We need the round body of a 14 inch snare drum, 165 mm deep. Heights are from the snare-side edge.

- Heads: rings 356 mm inside; each film is drawn over an edge with up to 10 kN.
- Twelve fittings on saddles of 176 mm radius: ten from 18° in steps of 36° and one at 0°, all centred at 82.5 mm; one at 180°, centred at 60 mm.
- Each fitting has two 8 mm spigots, 25 mm apart along the drum, that reach 2.3 mm into the wall. Screws and washers inside must clamp the wall itself. Worst load: 1,000 N along the drum on one fitting.
- A 12 mm vent tube at 252°, height 82.5 mm.
- Snare wires 68 mm wide lie across the lower head, on 18 mm straps that cross the edge at 0° and 180°.

It should weigh 3.5 to 5 kg, cost little and stand damp and sweat. 3,000 a year.

The mass band and the price point to mild steel, S235. A 3 mm wall gives 4.3 kg. At 2 mm it would weigh 2.8 kg, and the spigots would stand through it, so that the washers clamped nothing.

The blank is laser-cut with its holes, rolled and butt-welded. The edges are then ground, and the shell is brushed and lacquered.

The outside is 352 mm, to suit the saddles, and leaves the head rings 2 mm all round. Each edge has a 1.5 mm bevel inside, a 1 mm round outside and a 0.5 mm land, which carries 10,000 / 549 mm² = 18 MPa.

Two beds, 2 mm deep and 120 mm wide, let the lower head dip under the wires. The bevels run on through them, so that neither film nor strap meets a sharp corner.

The spigot holes are 8.5 mm. With 1,000 N on two spigots, their edges see 500 / (8 x 2.3) = 27 MPa. The vent's hole is 12.5 mm.

CAD program (CadQuery, mm):

```python
"""Shell."""

import cadquery as cq

SHELL_R, DEPTH, WALL = 176, 165, 3
EDGE_ROUND, EDGE_BEVEL = 1, 1.5  # bearing edge
BED_DEPTH, BED_WIDTH, BED_BEVEL = 2, 120, 0.7
BED_R = BED_WIDTH**2 / (8 * BED_DEPTH) + BED_DEPTH / 2
MIDDLE = DEPTH / 2
LUGS = 10
LUG_ANGLES = [(i + 0.5) * 360 / LUGS for i in range(LUGS)]
MOUNT_PITCH, MOUNT_HOLE = 25, 8.5
VENT_ANGLE, VENT_HOLE = 252, 12.5
ROD_R = 192
BUTT_Y = 60


def on_wall(angle, height, diameter):
    return (
        cq.Workplane("YZ", origin=(SHELL_R, 0, height))
        .circle(diameter / 2)
        .extrude(-2 * WALL)
        .rotate((0, 0, 0), (0, 0, 1), angle)
    )


MOUNTS = [(angle, y + side * MOUNT_PITCH / 2) for angle, y in [*((a, MIDDLE) for a in LUG_ANGLES), (0, MIDDLE), (180, BUTT_Y)] for side in (1, -1)]

shell = (
    cq.Workplane("XY")
    .circle(SHELL_R)
    .circle(SHELL_R - WALL)
    .extrude(DEPTH)
    .faces("|Z")
    .edges(cq.selectors.RadiusNthSelector(0))
    .chamfer(EDGE_BEVEL)
    .faces("|Z")
    .edges(cq.selectors.RadiusNthSelector(-1))
    .fillet(EDGE_ROUND)
)

# snare beds
beds = (
    cq.Workplane("YZ")
    .moveTo(0, BED_DEPTH - BED_R)
    .circle(BED_R)
    .extrude(ROD_R, both=True)
)
shell = shell.cut(beds)

# the bearing edge runs on through them, and cuts neither film nor strap
for radius, out in ((SHELL_R - BED_BEVEL, 1), (SHELL_R - WALL + EDGE_BEVEL, -1)):
    bevel = (
        cq.Workplane("XZ")
        .moveTo(radius - 0.2 * out, BED_DEPTH - 0.2)
        .lineTo(radius + 2 * out, BED_DEPTH - 0.2)
        .lineTo(radius + 2 * out, BED_DEPTH + 2)
        .close()
        .revolve(360, (0, BED_DEPTH), (-SHELL_R, BED_DEPTH + BED_R))
    )
    shell = shell.cut(bevel).cut(bevel.rotate((0, 0, 0), (0, 0, 1), 180))

for angle, y in MOUNTS:
    shell = shell.cut(on_wall(angle, y, MOUNT_HOLE))
shell = shell.cut(on_wall(VENT_ANGLE, MIDDLE, VENT_HOLE))

result = shell
```
